Two sockets of the same pole sit one above the other on the back of a panel, and one wire has to feed both. Design the piece that joins them; 16,000 a year.

Take the point midway between the sockets as datum. Their M3 tails are at 8.75 above and below, and stand 5 mm out from the panel's back. Each tail rises from a 4.8 mm brass shoulder flush with that back. A 7 mm wave washer, 0.5 thick, and a nut 5.5 across flats and 2.4 high go over the piece. The wire ends in a receptacle for a 4.8 x 0.8 mm tab (IEC 61210), pushed on from the rear after the nuts are tight.

The sockets of the other pole are 19.05 mm to the side, at up to 300 V; keep at least 8 mm of air to them. The current is 0.5 A.

The tab's standard thickness settles the sheet: 0.8 mm brass, so that strip and tab are one stamping. C260 takes the bend well, and tin plating keeps the joints sound. At 16,000 a year a progressive die pays.

The strip is 8 mm wide, which leaves 2.4 mm beside each 3.2 mm hole and 11 mm of air to a like strip on the other pole. The shoulder behind each hole is brass, so the nut clamps metal on metal.

The tab is at the upper end, bent square to the rear with a 0.8 mm inside radius. A flat tab would lie against the panel, where a receptacle can't be pushed on from behind. It starts 14.55 mm above the datum, 2.3 mm clear of the upper washer. It is 4.8 wide and 7 long, with bevelled corners and a 1.4 mm hole for the receptacle's catch.

CAD program (build123d, mm):

```python
"""Socket link. Joins two sockets; its tab is bent to the rear, clear of the nut, so that a receptacle goes fully on.

The origin is midway between the sockets, on the panel's back; y points up and z to the rear."""

from build123d import *

CLEAR = 3.2
JACK_ROWS = 17.5
LINK_W, LINK_T, LINK_BEVEL, BEND_AT, BEND_R = 8, 0.8, 0.9, 13.75, 0.8
TAB_W, TAB_L, TAB_HOLE, TAB_HOLE_AT = 4.8, 7, 1.4, 3.2  # 4.8 x 0.8 quick-connect tab, IEC 61210


def link_edge():
    """One edge of the link, from its foot to the tab's root."""
    side, tab, foot, root = LINK_W / 2, TAB_W / 2, -(JACK_ROWS + LINK_W) / 2, BEND_AT - LINK_T
    return [(side - LINK_BEVEL, foot), (side, foot + LINK_BEVEL), (side, root - side + tab), (tab, root)]


edge = link_edge() + [(TAB_W / 2, BEND_AT)]
with BuildPart() as link:
    with BuildSketch():
        Polygon(*edge, *[(-x, y) for x, y in reversed(edge)], align=None)
        with GridLocations(0, JACK_ROWS, 1, 2):
            Circle(CLEAR / 2, mode=Mode.SUBTRACT)
    extrude(amount=LINK_T)
    revolve(link.faces().sort_by(Axis.Y)[-1], Axis((0, BEND_AT, LINK_T + BEND_R), (1, 0, 0)), 90)
    extrude(link.faces().sort_by(Axis.Z)[-1], TAB_L)
    chamfer(link.edges().filter_by(Axis.Y).group_by(Axis.Z)[-1], LINK_BEVEL)
    with Locations(Plane.XZ * Pos(0, LINK_T + BEND_R + TAB_L - TAB_HOLE_AT)):
        Hole(TAB_HOLE / 2)

result = link.part
```
